A coil spring presses each drive wheel of a mobile robot to the floor. Its upper end needs a seat that centres it and keeps the coils off a bolt.

Take the flat underside of the steel bracket above as datum. An M8 bolt hangs down from it on the spring's axis and moves with nothing. The spring is 24 mm outside, of 2.3 mm wire. The space from the bracket to the spring's lower seat is 65 mm at rest, and shrinks by 16 or grows by 15 as the wheel moves. The lower seat also tilts by up to 5° and shifts sideways by up to 2.2 mm. The spring's force runs from about 65 to 145 N. The bracket's legs leave 44 mm between them.

The place is under the robot, with dust and some mop water, and nobody greases it. Quantity: 600 a year.

Steel coils would rattle and scrape on a bolt's thread, and there is no grease. I therefore turn a flanged sleeve from acetal bar, which slides dry and does not rust. At 600 a year a lathe needs no mould.

The spring's inside is 24 − 2 × 2.3 = 19.4 mm. A spigot of 18.5 leaves 0.45 a side, enough for the spring to slip on. Near the shortest space the lower end's tilt and shift bend the coils by more than that, so they lean on the spigot and slide on the dry acetal. The bore of 8.5 drops freely over the M8 bolt.

The flange is 26 across, so the whole end coil rests on it, and 3 thick. At 145 N on a ring of about 157 mm² the plastic sees under 1 MPa.

The spigot reaches 25 below the flange. With the space at its shortest, 49 mm, its tip still stays 21 from the lower seat. A 2 mm chamfer leads the spring on. The spring itself holds the guide against the bracket.

The model, in build123d:

```python
"""Spring guide, drawn upside down: its flange lies against the bracket at z = 0, and +z points down in the robot."""

from build123d import *

GUIDE_FLANGE = (26, 3)
GUIDE_SPIGOT = (18.5, 25)
GUIDE_BORE = 8.5


def profile(points):
    """Half section of a turned piece, as (radius, height)."""
    with BuildSketch(Plane.XZ) as section:
        Polygon(*points, align=None)
    return section.sketch


(flange_d, flange), (spigot_d, spigot) = GUIDE_FLANGE, GUIDE_SPIGOT
with BuildPart() as guide:
    revolve(profile([(GUIDE_BORE / 2, 0), (flange_d / 2, 0), (flange_d / 2, flange), (spigot_d / 2, flange), (spigot_d / 2, flange + spigot - 2),
                     (spigot_d / 2 - 2, flange + spigot), (GUIDE_BORE / 2, flange + spigot)]), Axis.Z)

result = guide.part
```
